Behind the front shell of an indoor robot, sensors need a common mount that also steadies the shell. One per robot, 1,000 a year.

Datum: top of the deck, on the centre line, in line with the front edge on both sides of its notch; x forward, y sideways, z up.
- Deck: 5 mm aluminium, with M4 threads at x −21, y ±62. In the middle a notch 72 mm wide runs back to x −49; the cable of the middle bumper switch passes down through it.
- Shell bosses: they end at x 0, y ±93, z 77, and take 3.5 mm tapping screws from behind.
- Middle sonar: M3 spacers at y ±29, z 70; its plug points back at y 0, z 68.
- Side sonars: M3 spacers at y ±24 and ±48, z 36; plugs point back at y ±36.
- Two floor-sensor holders: M3 screws at y ±93.7, z 32.5 and y ±84.3, z 25.1; the sensors' plugs slant back through the upright at y ±59, z 67.
- Load: a bumper push of 200 N, taken backward at the two shell bosses.

Everything mounts on one upright plane above a flat deck, so an angle of 3 mm S235 steel does it: laser cut, bent once and zinc plated.

The upright is 204 mm wide, to reach the shell bosses, and 85 mm high. Its front face is the datum plane for shell and sensors. At 3 mm the sheet takes M3 threads directly, so the spacers and sensor holders need no nuts. Three openings of 24 x 22 mm, for the middle sonar and the floor sensors, and two of 14 x 20 mm, for the side sonars, let the plugs through to the rear.

The push of 200 N, about 75 mm above the foot, gives 15 N m. The upright sees 49 MPa at the bend. The foot is weaker, because an 80 mm wide opening over the deck's notch and the two screw holes leave 115 mm of its width: 87 MPa, still under half of the yield. The deck screws act only 10 mm from the foot's rear edge, so each holds about 750 N, which an M4 can bear.

CAD program (OpenSCAD, mm):

```openscad
// Nose bracket, drawn about the robot's origin: the brief's datum lies at x 141, y 0, z 120.

$fn = 96;
eps = 0.01;

ARCH_SONAR_Z = 190;
SIDE_SONAR_AT = [62, 156];
DECK_Z = 115;
DECK_T = 5;
DECK_TOP = DECK_Z + DECK_T;
LOOKOUT_AT = [81, 159];
LOOKOUT_ROLL = 38;
LOOKOUT_SCREWS = [[6, -13], [-6, -13]];
NOSE_X = 141;
NOSE_SCREWS = [[120, 62], [120, -62]];
SONAR_HOLES = 58;
SIDE_SONAR_HOLES = [-14, -38];
SIDE_SONAR_PLUG = -26;
SHELL_BOSSES = pair(93, 197);

BACK_X = 110;
TOP_Z = 205;
THICKNESS = 3;
WIDTH = 204;

function pair(x, y) = [[x, y], [-x, y]];

function arc(centre, r, angles) =
    [for (a = angles) centre + r * [cos(a), sin(a)]];

ARCH_SONAR_SCREWS = pair(SONAR_HOLES / 2, ARCH_SONAR_Z);
SIDE_SONAR_SCREWS = [for (run = SIDE_SONAR_HOLES)
    each pair(SIDE_SONAR_AT[0] + run, SIDE_SONAR_AT[1])];

// Round holes that reach this far to both sides of the plane.
module holes(spots, diameter, depth) {
    for (spot = spots)
        translate(spot)
            cylinder(d = diameter, h = 2 * (depth + eps), center = true);
}

module window(at, length, width, radius, depth) {
    translate(at)
        linear_extrude(2 * (depth + eps), center = true)
            rounded(length, width, radius);
}

module rounded(length, width, radius) {
    offset(r = radius)
        square([length - 2 * radius, width - 2 * radius], center = true);
}

// Bent sheet: the inside radius is one thickness.
module bent() {
    bend = [NOSE_X - 2 * THICKNESS, DECK_TOP + 2 * THICKNESS];
    rotate([90, 0, 0])
        linear_extrude(WIDTH, center = true)
            polygon(concat(
                [[BACK_X, DECK_TOP]],
                arc(bend, 2 * THICKNESS, [-90 : 3.75 : 0]),
                [[NOSE_X, TOP_Z], [NOSE_X - THICKNESS, TOP_Z]],
                arc(bend, THICKNESS, [0 : -3.75 : -90]),
                [[BACK_X, DECK_TOP + THICKNESS]]
            ));
}

// Upright plane: x runs along the robot's y, and y runs up.
module face() {
    rotate([90, 0, 90]) children();
}

difference() {
    bent();

    translate([0, 0, DECK_TOP]) {
        holes(NOSE_SCREWS, 4.5, 3);
        window([110, 0], 34, 80, 4, 4);
    }

    for (side = [1, -1])
        translate([NOSE_X, side * LOOKOUT_AT[0], LOOKOUT_AT[1]])
            rotate([side * LOOKOUT_ROLL, 0, 0])
                face() holes(LOOKOUT_SCREWS, 3, 3);

    translate([NOSE_X, 0, 0]) face() {
        holes(concat(ARCH_SONAR_SCREWS, SIDE_SONAR_SCREWS), 3, 3);
        for (spot = concat([[0, ARCH_SONAR_Z - 3]], pair(59, ARCH_SONAR_Z - 3)))
            window(spot, 24, 22, 4, 3);
        for (spot = pair(SIDE_SONAR_AT[0] + SIDE_SONAR_PLUG, SIDE_SONAR_AT[1]))
            window(spot, 14, 20, 4, 3);
        holes(SHELL_BOSSES, 4.5, 3);
    }
}
```
